An instrument's lift-off cover, 457 mm wide inside, has to back up the front and rear walls of the chassis when somebody pushes a wall inwards with 50 N. Each wall ends in a flange about 450 mm long and 1.5 mm thick, whose free edge points inwards and lies at most 2.5 mm below the cover's sheet; the part is fixed under that 1.5 mm painted steel sheet, just behind the edge. At the rear there are 19 mm of height below the sheet, above an air duct, and 21 mm from the part's front face to the nearest screw heads. The same part serves both walls, so 400 are needed a year.

A wall that is pushed in needs something to land on close under the cover. A plain angle does that: one leg lies flat on the sheet for spot welds, the other hangs down as the stop. It is of the cover's own steel DC01, 1.52 mm, cut by laser, bent once and painted with the cover after welding.

Both legs are 16 mm, which stays inside the 19 and 21 mm available. The flange meets the hanging leg near its root, so the lever is short: 50 N x 2.5 mm = 125 N·mm, or about 16 MPa even if only 20 mm of the length carries it.

The length of 430 mm backs nearly the whole flange, and leaves 13 mm at each end inside the cover. With no holes and no left or right hand, the angle can be turned round for the other wall.

The model, in CadQuery:

```python
"""Cover rib. Hangs just behind a wall's top flange, and takes a push on that wall"""

import cadquery as cq

T, R = 1.52, 1.5                                    # sheet, inside radius of all bends
BEND = R + T
RIB = 16
RIB_L = 430
corners = [(RIB, 0), (0, 0), (0, -RIB)]
length = RIB_L

result = (
    cq.Workplane("YZ")
    .polyline(corners + [(T, -RIB), (T, -T), (RIB, -T)])
    .close()
    .extrude(length / 2, both=True)
    .edges(cq.selectors.NearestToPointSelector((0, T, -T)))
    .fillet(R)
    .edges(cq.selectors.NearestToPointSelector((0, 0, 0)))
    .fillet(BEND)
)
```
